- Gives the bolts of a small diesel's base a firm hold inside the hull of a tracked sprayer, so that the engine doesn't shake the hull's thin outward flanges.
- Datum: the inner face of the hull's side wall, and the rearmost bolt. The wall is 3 mm steel. Its top bends outward, with a 6 mm radius on the inside, to a flange whose top is the reference height.
- Three M8 bolts come down from above at 0, 74 and 148 mm forward, each 12 mm in from the wall.
- Cross tubes, 20 mm wide, lie on the wall's top at each bolt and must also bear on this part, at the flange's height.
- The bolts reach 9 mm below that height, and nobody can hold a nut there once the hull is closed.
- Each bolt is tightened to about 15 kN. The 50 kg engine shakes at 60 Hz.
- Outdoor use, damp.
- 600 a year.

With no access for a nut, the thread has to be in the part itself. That settles a plain steel strip, 176 × 24 × 8 mm, laser-cut from S235, which welds readily to the hull.

The thickness gives one bolt diameter of thread. At 15 kN the thread shears at about 15,000 / (π × 8 × 8 × 0.8) = 93 MPa, below the roughly 135 MPa at which S235 yields in shear. The bolt's end passes the underside by 1 mm, so the full depth is used.

The 24 mm width puts the bolts on the strip's middle line, 12 mm from the wall. The ends run 14 mm past the outer bolts, so the 20 mm tubes lie fully on it. Its upper edge faces the wall's bend, which leaves a groove for the weld below the tubes.

The three holes are drilled and tapped through a jig after welding, so that heat can't pull the pitch of 74 mm out of line.

The model, in FreeCAD:

```python
"""Hull ledge. x runs forward from the machine's own datum, which puts the rearmost bolt at x = -212.
y = 0 is the line of the bolts, 12 mm from the wall's inner face; z = 0 is the underside, 8 mm below the flange's top."""

import FreeCAD as App
import Part
from FreeCAD import Vector

BASE_FRONT = -54
BASE_BEARER = 20
BASE_BEARERS_X = (-212, -138, BASE_FRONT - BASE_BEARER / 2)  # the front one shuts the base
LEDGE_W, LEDGE_T, LEDGE_END = 24, 8, 14  # the tubes are bolted to a ledge inside each wall, so the engine doesn't shake the hull's flanges


def block(x0, x1, y0, y1, z0, z1):
    return Part.makeBox(x1 - x0, y1 - y0, z1 - z0, Vector(x0, y0, z0))


def drill(shape, places, d, depth=40):
    """Holes along each place's z, so deep to both sides of it."""
    holes = [Part.makeCylinder(d / 2, 2 * depth, Vector(x, y, -depth)) for x, y in places]
    return shape.cut(holes)


ledge = block(BASE_BEARERS_X[0] - LEDGE_END, BASE_BEARERS_X[-1] + LEDGE_END, -LEDGE_W / 2, LEDGE_W / 2, 0, LEDGE_T)
ledge = drill(ledge, [(x, 0) for x in BASE_BEARERS_X], 8)  # tapped M8

result = ledge
Part.show(result)
```
